- One of two landing runners under a 144 kg manned multirotor that lands on a flat hall floor.
- Datum: the floor, and the runner's front joint to the rail at x = 0.
- The rail is a level 6061 beam, 25 wide with its corners rounded to 2, and with its underside at 312.5. It has vent holes at x = 0 and 1,815, where the runner's two ends join it.
- Two upright struts stand on the runner at x = 453.5 and 1,263.5, and a foot bar meets its inner side at 479.5. All three are shaped to a round of 22, with its axis 11 above the floor.
- A 2 g landing puts about 1,410 N on each runner, with sideways drift.
- The ends must slide over small floor edges.
- 20 a year.

The struts and foot bar are cut for a 22 round, so I take 22 x 2 tube in 6061-T6, which welds to the rail. The struts stand directly over the floor contact and carry the landing load, so the runner itself can keep a thin wall.

One length with two bends does the whole job. Both ends rise at 45°, so they ride up over an edge and brace the rail fore and aft. The bend radius is 170, nearly eight diameters, which is gentle on a 2 mm wall. The straight contact is about 1,070 long. It starts 82 ahead of the front strut and ends 180 behind the rear one, so both stand on straight tube.

The tube is bent with over-long ends, which are then milled level 301.5 above the runner's axis. Each cut is an oval 22 wide, which leaves 1.5 of the rail on each side for the weld. That 1.5 is all on the rail's rounded corner, as its flat is only 21 wide, so the bead must fill the rounding there.

The part in CadQuery (millimetres):

```python
"""Skid. The origin is on the runner's axis, halfway along: 907.5 behind the front joint and 11 above the floor. x runs aft."""

from math import cos, radians, sin, tan
import cadquery as cq

BEAM_H = 35
WALL = 2  # of the frame's tubes
LOW_Z = 330
TUBE_D = 22
SKID_FRONT_X, SKID_REAR_X = -352, 860  # where the slopes' axes meet the runner's, counted from a point 653.5 behind the front joint
SKID_SLOPE, SKID_R = 45, 170
SKID_RISE = LOW_Z - BEAM_H / 2 - TUBE_D / 2  # from the runner's axis to the rail
SKID_RUN = SKID_RISE / tan(radians(SKID_SLOPE))
SKID_HALF = (SKID_REAR_X - SKID_FRONT_X) / 2

over = 1 + TUBE_D / SKID_RISE  # the ends are bent long, then cut level
end_x, end_z = SKID_HALF + SKID_RUN * over, SKID_RISE * over
bend = SKID_R * tan(radians(SKID_SLOPE / 2))  # from a corner to where its bend starts
bend_x = SKID_HALF + bend * cos(radians(SKID_SLOPE))
bend_z = bend * sin(radians(SKID_SLOPE))

path = (
    cq.Workplane("XZ")
    .moveTo(-end_x, end_z)
    .lineTo(-bend_x, bend_z)
    .tangentArcPoint((-SKID_HALF + bend, 0), relative=False)
    .lineTo(SKID_HALF - bend, 0)
    .tangentArcPoint((bend_x, bend_z), relative=False)
    .lineTo(end_x, end_z)
    .wire()
)

skid = (
    cq.Workplane(cq.Plane(origin=(-end_x, 0, end_z), xDir=(0, 1, 0), normal=(SKID_RUN, 0, -SKID_RISE)))
    .circle(TUBE_D / 2)
    .circle(TUBE_D / 2 - WALL)
    .sweep(path)
)
skid = skid.cut(
    cq.Workplane("XY", origin=(0, 0, SKID_RISE))
    .box(2 * (end_x + TUBE_D), 2 * TUBE_D, 3 * TUBE_D, centered=(True, True, False))
)

result = skid
```
